- Supports the tails of seventeen spring tines on a kalimba.
- Datum: the rear edge of a clamp bar's foot, on the soundboard surface; y runs rearward. The foot is 105 mm long and 1.5 thick, and this part is set against it.
- The tails must bear about 4.5 mm behind the datum, 9.0 mm above the soundboard. This height helps to set the clamping force.
- Each tail presses down with 36 N for good, some 600 N in all. The row is 98 mm wide there.
- Tails are slightly curved, meet the support at a small angle, and are tapped lengthwise by a few millimetres in tuning.
- The soundboard is 116 mm wide on this line and ends 17 mm behind it; its upper edges are rounded at R3.
- Indoor use; 20,000 needed each year.

Tails that slide and meet the support at a slight angle need a rounded top, not an edge. The section is therefore a 9 mm wide strip with a crown of R6, and each tine touches it along one line.

Half the width, 4.5 mm, puts the crown on the required line as soon as the strip is pushed against the foot, so no gauge is needed. The crown stands 9 mm above the glue face and the sides about 7 mm. Crown height is the dimension to hold, because an error there changes the clamping force.

Beech is hard enough to take 36 N a tine on a narrow line, and costs less work than a metal insert. The strip is sawn and crowned with one section throughout. At 108 mm long, it extends about 5 mm past the row at each end.

The model, in FreeCAD:

```python
"""Backrest. The origin is the middle of the glue face, 4.5 mm behind the brief's datum."""

import math

import FreeCAD as App
import Part
from FreeCAD import Vector

RAIL_W, CROWN_R = 9, 6
REST_L = 108
REST_H = 9
length = REST_L
height = REST_H

# height of the sides, where the crown begins
side_h = height - CROWN_R + math.sqrt(CROWN_R**2 - (RAIL_W / 2) ** 2)

x0 = -length / 2
p1 = Vector(x0, -RAIL_W / 2, 0)
p2 = Vector(x0, RAIL_W / 2, 0)
p3 = Vector(x0, RAIL_W / 2, side_h)
p4 = Vector(x0, -RAIL_W / 2, side_h)

profile = Part.Wire([
    Part.LineSegment(p1, p2).toShape(),
    Part.LineSegment(p2, p3).toShape(),
    Part.Arc(p3, Vector(x0, 0, height), p4).toShape(),
    Part.LineSegment(p4, p1).toShape(),
])
rail = Part.Face(profile).extrude(Vector(length, 0, 0))

result = rail
Part.show(result)
```
